- What it is for: one side of the soft cover on a walking toy dog's paw. An opposite half closes it along the paw's middle plane.
- Datum: the paw's middle plane and the point straight below the leg's axis, which is 51.4 mm above the floor.
- The leg swings 11.5° each way, and the dog should not bob as it rolls over the paw.
- A hollow plastic boot will be made to fill the cover. The leg above it is 8.6 mm wide from front to back.
- A stretch cuff, 1 mm thick, laps the cover's top from 18.9 mm above the floor. Its opening there is 24 mm wide and 22.5 mm long.
- Front and hind paws on one side come within 39 mm, centre to centre. A card support stands 14.7 mm from the middle plane.
- Dry floors and carpet; a child's hands.
- 600,000 a year.

The cover is 2 mm plush, shaped over a last so that one seam round the middle is enough. It is glued all over the boot, which stops it creeping as the paw scuffs.

The sole is an arc of 51.4 mm radius about the leg's axis, so the roll itself keeps the axis level; the front legs' slide still lifts the dog a little. The arc runs 13.5° toward the toe, more than the 11.5° the leg trails. Toward the heel it runs only 5°, and a 7 mm round takes over, so the dog dips slightly as the paw lands.

The paw is 28 mm long, which leaves at least 11 mm between front and hind paws at their closest. Each half is 12 mm deep and clears the card support by 2.7 mm. Its side edge is rounded by 6 mm to look and feel like a paw. The top ends at 21.5 mm, 2.6 mm inside the cuff, where the two are sewn.

The model, in build123d:

```python
"""Leg sleeve."""

import functools
import math
from build123d import *

PLUSH = 2
ANKLE, PAW_WIDTH, PAW_ROUND, TOE, TOE_ANGLE, HEEL, SLEEVE_LENGTH = 22, 24, 6, 6.5, 13.5, 7, 21.5  # paws
LEG_LENGTH = 51.4  # from the leg's axis, at shoulder or hip, to the sole


def paw_outline(depth=0):
    """A paw from the side, on a sole that rocks about the hip. It is drawn on past the sleeve's top."""
    hip, half, top, instep = Vector(0, LEG_LENGTH), ANKLE / 2, SLEEVE_LENGTH + 5, 1.5
    lean = math.degrees(math.asin((half - HEEL) / (LEG_LENGTH - HEEL)))
    toe, heel = hip + polar(LEG_LENGTH - TOE, 270 - TOE_ANGLE), hip + polar(LEG_LENGTH - HEEL, 270 + lean)
    rise = math.degrees(math.acos((-half - instep - toe.X) / (TOE + instep)))
    with BuildSketch() as outline:
        with BuildLine():
            CenterArc(toe, TOE - depth, rise, 270 - TOE_ANGLE - rise)
            CenterArc(hip, LEG_LENGTH - depth, 270 - TOE_ANGLE, TOE_ANGLE + lean)
            rear = CenterArc(heel, HEEL - depth, 270 + lean, 90 - lean)
            front = CenterArc(toe + polar(TOE + instep, rise), instep + depth, 0, rise - 180)
            crown = CenterArc((0, top), half - depth, 0, 180)
            Line(rear @ 1, crown @ 0)
            Line(crown @ 1, front @ 0)
        make_face()
    return outline.sketch


def paw_pad(depth=0, start=-3, taper=0):
    """The paw from start, across the sleeve's seam at z = 0, to its rounded side."""
    with BuildPart() as paw:
        extrude(Pos(0, 0, start) * paw_outline(depth), amount=PAW_WIDTH / 2 - depth - start, dir=(0, 0, 1), taper=taper)
        fillet(paw.faces().sort_by(Axis.Z)[-1].edges(), PAW_ROUND - depth)
    return paw.part


@functools.cache
def make_leg_sleeve():
    """The left half of a paw's cover; it is sewn to its mate, and glued all over the boot."""
    with BuildPart() as sleeve:
        add(paw_pad())
        add(paw_pad(PLUSH), mode=Mode.SUBTRACT)
        split(bisect_by=Plane.XY)
        split(bisect_by=Plane.XZ.offset(-SLEEVE_LENGTH))
    return sleeve.part


def polar(radius, angle):
    return radius * math.cos(math.radians(angle)), radius * math.sin(math.radians(angle))


result = make_leg_sleeve()
```
